A drone's plastic canopy rests on four supports above its top plate, and this part is one of them. It fills the 22.9 mm between the 1.5 mm thick plate and a dished spot in the canopy, which is 1.6 mm thick there and has a flat underside 8.7 mm across; plate and canopy each have a 3.4 mm hole on the part's axis. The canopy weighs about 0.3 kg, so a 7 g landing puts some 5 N on each support, and it comes off often for service while the support stays on the plate. We need 600 a year.

The load is tiny; what matters is a thread that survives many removals. So I turn the post from 6061 aluminium, with an M3 thread in each end. Separate screws above and below let the canopy come off while the post stays put.

The diameter is 8 mm: it sits inside the canopy's 8.7 mm flat and leaves 2.5 mm of metal round the thread. An M3 x 8 screw reaches 6.5 mm in through the plate and 6.4 mm through the canopy, so the threads are 7.5 mm deep. With their drill points, the two holes use 20.1 of the 22.9 mm and leave 2.8 mm solid between them. Both ends have a 0.3 mm chamfer.

CAD program (build123d, mm):

```python
"""Canopy post."""

from build123d import *

PIVOT_Z = 468                   # the six fold pivots above the floor
M3, M4, M5 = 3, 4, 5
TAP_DRILL = {M3: 2.5, M4: 3.3, M5: 4.2}
AXIS_Z = 20                     # arm axis above the pivot
BLOCK = 36
TOP_T = 1.5
BOTTOM_T = 2
BOTTOM_Z = PIVOT_Z + AXIS_Z - BLOCK / 2 - BOTTOM_T       # underside of the bottom plate
FLOOR_Z = BOTTOM_Z + BOTTOM_T
TOP_Z = FLOOR_Z + BLOCK
DECK_Z = TOP_Z + TOP_T
POST_THREAD = 7.5
CANOPY_WALL = 1.6
RECESS_Z = 532
CANOPY_POST_D = 8
UP = (Align.CENTER, Align.CENTER, Align.MIN)


def turned(points):
    """A solid of revolution about z from (radius, z) corners."""
    with BuildPart() as part:
        with BuildSketch(Plane.XZ):
            Polygon(*points, align=None)
        revolve(axis=Axis.Z)
    return part.part


def tapped(d, depth):
    """A blind tapped hole down from z = 0: the thread, the tap drill below it and the drill's point."""
    r, drilled = TAP_DRILL[d] / 2, depth + d * 0.6
    return turned([(0, 0), (0, -drilled - r * 0.6), (r, -drilled), (r, -depth), (d / 2, -depth), (d / 2, 0)])


d = CANOPY_POST_D
length = RECESS_Z - CANOPY_WALL - DECK_Z
thread = M3
depth = POST_THREAD

with BuildPart() as part:
    Cylinder(d / 2, length, align=UP)
    chamfer(part.edges().filter_by(GeomType.CIRCLE), 0.3)
    with Locations(Pos(0, 0, length), Rot(180, 0, 0)):
        add(tapped(thread, depth), mode=Mode.SUBTRACT)

result = part.part
```
